Inside an aluminium beam 1,272 mm long, this piece lies between the heads of 21 M5 screws and the metal above them, which they clamp to a ball rail with about 10 kN each. It slides in from the beam's end through a chamber 15.6 wide and 6.5 high with corner radii of 0.6, whose roof bears on it along two lands, one at each edge, with an 8.6 mm relief between them. The screws stand on the chamber's centre line every 60 mm, symmetric about mid-length, with heads 8.5 across and 5.8 mm holes in the beam; 400 pieces are needed a year.

Without this piece, each head would press on a ring of π/4 x (8.5² - 5.8²) = 30 mm² of aluminium. At 10 kN that is 330 MPa, more than the beam's alloy bears. A steel strip takes the head and passes its force to the two lands over a longer stretch.

Bright C45 flat bar of 15 x 6 is a stock size. It leaves 0.6 mm across the chamber and 0.5 mm in height, enough to slide in over the full length. The bar is sawn to 1,270, drilled in a jig and zinc plated.

The holes are 5.5 mm, which gives the M5 screws room for pitch errors along 21 holes. The long edges are rounded 0.5 mm, so they clear the chamber's corners.

The part in CadQuery (millimetres):

```python
"""Rail strip.

Its beam is part of a linear axis: a motor drives a carriage along the beam's ball rails, between two limit switches
and, beyond them, two rubber buffers. The carriage and its travel set the strip's length.
"""

import cadquery as cq

CARRIAGE_L = 308
STROKE = 420  # between the limit switches; cut to order, and the shortest that reaches 5 m/s at 60 m/s2
OVERRUN = 250  # beyond each switch: with 8 ms to react, the drive stops 12 kg from 5 m/s, 25 kg from 4.5 and 50 kg from 3.6
TRAVEL = STROKE + 2 * OVERRUN
BUFFER_H = 25
BUFFER_SUNK = 3
BUFFER_OUT = BUFFER_H - BUFFER_SUNK  # stays between the carriage and the block at the beam's end; the axis still has to run behind the machine's guard
PROFILE_L = CARRIAGE_L + TRAVEL + 2 * BUFFER_OUT
RAIL_L = PROFILE_L - 2
RAIL_PITCH = 60
RAIL_SCREWS = RAIL_L // RAIL_PITCH  # from below, since the beam's upper walls overhang the rails
STRIP_W = 15
STRIP_H = 6
STRIP_EDGE = 0.5
STRIP_HOLE_D = 5.5

strip = (
    cq.Workplane("XY", origin=(0, 0, -STRIP_H))
    .box(RAIL_L, STRIP_W, STRIP_H, centered=(True, True, False))
    .edges("|X")
    .fillet(STRIP_EDGE)
    .faces(">Z")
    .workplane()
    .rarray(RAIL_PITCH, 1, RAIL_SCREWS, 1)
    .hole(STRIP_HOLE_D)
)

result = strip
```
